Two of these plates, 44 mm apart, link a crawler's camera head to its lift. Positions are rearward and upward from the front arm's pivot. The rear arm's pivot is at 91, 114, and a ram's 10 mm cross pin at 75, 76. The head's mounting block has a flat seat from −27 to 48 and from 14 to 104 up, with a step along its front edge and M6 threads at −11, 86; 33, 86; and 37, 54. Both arms pivot on the plates' outer sides. The ram pushes up to 800 N and a rope on the head pulls up to 1,000 N, shared by the pair. Eighty a year, for wet sewers.

Three pivots and a block, all in one plane: that is a flat plate. I mill it from 10 mm 6061-T6, and a plain outline without a handed side serves left and right.

Thickness comes from the pivots. Their shoulder screws thread into the plate with M8, and 10 mm lets them engage 8 mm, or one diameter, in aluminium. The ram's pin is pressed 8 mm deep into a hole 0.02 mm under size. Half the ram's thrust on it is 400/(10 × 8) = 5 MPa, so pressure isn't the limit.

The front edge is straight and butts against the block's step, so the head's weight, which hangs far forward, doesn't rest on the three M6 screws alone. From there the outline runs down to the front pivot, whose centre lies 16 mm above the lower edge, and up to the rear pivot with a 13 mm radius round it.

The part in OpenSCAD (millimetres):

```openscad
// Head cheek. x runs rearward and y upward, from the crawler's own origin: the front arm's pivot is at (47, 736).

$fn = 96;
eps = 0.01;

CLEAR_M6 = 6.6;
PIN_PRESS = 0.02;
ARM_L = 278;
FRONT_FOOT = [47, 458];
REAR_FOOT = [138, 572];
RAM_TOP = [122, 812];
FRONT_TOP = FRONT_FOOT + [0, ARM_L];
REAR_TOP = REAR_FOOT + [0, ARM_L];
TOWER_T = 10;
BOSS_R = 13;
RAM_PIN = 10;
BLOCK_Y = [6, 20, 95];
BLOCK_Z = [750, 840];
BLOCK_SCREWS = [[36, 822], [80, 822], [84, 790]];

function xy(p) = [p[0], p[1]];
function unit(v) = v / norm(v);

// The arc of radius r that rounds corner c between its neighbours a and b.
function arc(a, c, b, r) =
    let (
        u = unit(a - c),
        v = unit(b - c),
        half = acos(u * v) / 2,
        centre = c + unit(u + v) * r / sin(half),
        from = c + u * r / tan(half) - centre,
        start = atan2(from[1], from[0]),
        turn = (180 - 2 * half) * sign(cross(v, u)),
        n = ceil($fn * abs(turn) / 360)
    )
    [for (i = [0 : n]) centre + r * [cos(start + turn * i / n), sin(start + turn * i / n)]];

// A polygon; a third number rounds that corner.
module outline(corners) {
    n = len(corners);
    polygon([
        for (i = [0 : n - 1])
            let (c = corners[i])
            each len(c) > 2
                ? arc(xy(corners[(i + n - 1) % n]), xy(c), xy(corners[(i + 1) % n]), c[2])
                : [c]
    ]);
}

module drill(places, d, depth) {
    for (p = places)
        translate([p[0], p[1], -eps])
            cylinder(d = d, h = depth + 2 * eps);
}

y = REAR_TOP[0];
z = REAR_TOP[1];
front_y = FRONT_TOP[0];
front_z = FRONT_TOP[1];
low = BLOCK_Z[0];
high = BLOCK_Z[1];

difference() {
    linear_extrude(TOWER_T)
        outline([
            [BLOCK_Y[1], high],
            [BLOCK_Y[1], low],
            [front_y - 16, low, 3],
            [front_y - 16, front_z - 16, 15],
            [front_y + 20, front_z - 16, 15],
            [y + BOSS_R, 790, 20],
            [y + BOSS_R, z + BOSS_R, BOSS_R],
            [104, z + BOSS_R, 8],
            [92, high, 8]
        ]);
    drill([FRONT_TOP, REAR_TOP], 8, TOWER_T);  // M8
    drill([RAM_TOP], RAM_PIN - PIN_PRESS, TOWER_T);
    drill(BLOCK_SCREWS, CLEAR_M6, TOWER_T);
}
```
